Operators swap a suction tool by sliding it into a slotted block on the robot, where a plunger locks it. This part is the sliding half, bolted to the tool's carrier. Datum: middle of the slot, on its floor; x along the slot, in the direction of entry.

- Slot: 80 long, 50.6 wide and 8.6 deep behind lips 5.4 thick, with 40 between the lips.
- Stop: a 5 mm pin at x = 33, y = 10, standing 8 mm into the slot.
- Lock: an 8 mm pin at x = -9, y = -7, entering 8 mm.
- Carrier: a foot 80 long and 15 high, from y = -17.5 to -2.5, with M6 holes tapped 12 deep at x = ±22, y = -12. M6 x 16 cap screws are stocked.
- A stuck sheet pulls 550 N along -y and tips the joint with 50 N·m.
- It goes in by feel, often with oily hands.

300 a year, please.

A T section fills the slot with 0.1 mm of play: head 50.5 by 8.5 mm, neck 39 mm, 16 mm thick in all. The back is relieved by 0.8 mm over the middle 40 mm, so it slides on two lands and dirt has somewhere to go.

To find the slot by feel, the leading end tapers by 1.5 mm all round at 30 degrees. A notch 7 mm wide ends against the stop pin. The lock pin's hole is 8.4 mm, so the pin still drops in with the stop 0.2 mm out either way.

The carrier's foot sits 3 mm deep in a groove 15.1 mm high, whose walls take the 550 N, so the screws only have to resist the tipping. Their heads sink 7 mm into the back, clear of the slot's floor, and 10 mm of each screw reaches the carrier.

It is milled from aluminium 6061-T6. The sliding faces and the lock's hole are cut in one set-up.

The model, in CadQuery:

```python
"""Tongue."""

import math
import cadquery as cq

CLEAR = {5: 5.5, 6: 6.6, 8: 9}  # clearance holes
EDGE = 0.5  # edge breaks and lead-ins
SPRING_PIN_D = 5
CARRIER_T = 11
FOOT_H = 15
FOOT_LET_IN = 3
FOOT_SCREW = 6
FOOT_SCREW_Y = 22
COUPLING_L = 80
HEAD_W = 50.5
HEAD_T = 8.5
NECK_W = 39
TONGUE_T = 16
SLIDE_PLAY = 0.1
RELIEF_W, RELIEF_DEPTH, TONGUE_CHAMFER = 40, 0.8, 0.4
LEAD_IN, LEAD_ANGLE = 1.5, 30  # the end that enters the slot is tapered all round
CARRIER_Y = -12  # the carrier's middle
FOOT_SINK_D, FOOT_SINK_DEPTH = 11, 7
STOP_X = 33
STOP_Y = 10
NOTCH_W, NOTCH_DEPTH = 7, 8.5
INDEX_D, INDEX_DEPTH = 8.4, 9  # the lock pin's hole: it finds it with the stop 0.2 out either way
PLUNGER_AT = (-9, -7)

FOOT_Y = CARRIER_Y - CARRIER_T / 2  # the lower wall of the tongue's groove


def tongue_outline(relief=0, inset=0):
    back = [(RELIEF_W / 2, relief), (RELIEF_W / 2, 0)] if relief else []
    head, neck = HEAD_W / 2 - inset, NECK_W / 2 - inset
    half = [*back, (head, inset), (head, HEAD_T - inset), (neck, HEAD_T - inset), (neck, TONGUE_T - inset)]
    return [*half, *[(-y, z) for y, z in half[::-1]]]


end, lead = COUPLING_L / 2, LEAD_IN / math.tan(math.radians(LEAD_ANGLE))
tongue = (
    cq.Workplane("YZ", origin=(-end, 0, 0))
    .polyline(tongue_outline(RELIEF_DEPTH))
    .close()
    .extrude(COUPLING_L)
    .faces("<X")
    .edges()
    .chamfer(TONGUE_CHAMFER)
)
envelope = (
    cq.Workplane("YZ", origin=(-end, 0, 0))
    .polyline(tongue_outline())
    .close()
    .workplane(offset=COUPLING_L - lead)
    .polyline(tongue_outline())
    .close()
    .workplane(offset=lead)
    .polyline(tongue_outline(inset=LEAD_IN))
    .close()
    .loft(ruled=True)
)
tongue = tongue.intersect(envelope)

foot_groove = cq.Workplane("XY", origin=(0, FOOT_Y + FOOT_H / 2, TONGUE_T)).box(
    COUPLING_L, FOOT_H + SLIDE_PLAY, 2 * FOOT_LET_IN
)
tongue = tongue.cut(foot_groove)

underside = cq.Plane(origin=(0, 0, 0), xDir=(-1, 0, 0), normal=(0, 0, -1))
tongue = (
    tongue.copyWorkplane(cq.Workplane(underside))
    .pushPoints([(FOOT_SCREW_Y, CARRIER_Y), (-FOOT_SCREW_Y, CARRIER_Y)])
    .cboreHole(CLEAR[FOOT_SCREW], FOOT_SINK_D, FOOT_SINK_DEPTH, TONGUE_T)
)

# blind, with a lead-in and the drill's 140 degree point
index = (
    cq.Workplane("XZ", origin=(*PLUNGER_AT, RELIEF_DEPTH))
    .polyline(
        [
            (0, 0),
            (INDEX_D / 2 + EDGE, 0),
            (INDEX_D / 2, EDGE),
            (INDEX_D / 2, INDEX_DEPTH),
            (0, INDEX_DEPTH + INDEX_D / 2 * math.tan(math.radians(20))),
        ]
    )
    .close()
    .revolve(360, (0, 0), (0, 1))
)
notch = (
    cq.Workplane("XY")
    .center(STOP_X - SPRING_PIN_D / 2 + 10, STOP_Y)
    .slot2D(20, NOTCH_W)
    .extrude(NOTCH_DEPTH)
)

result = tongue.cut(index).cut(notch)
```
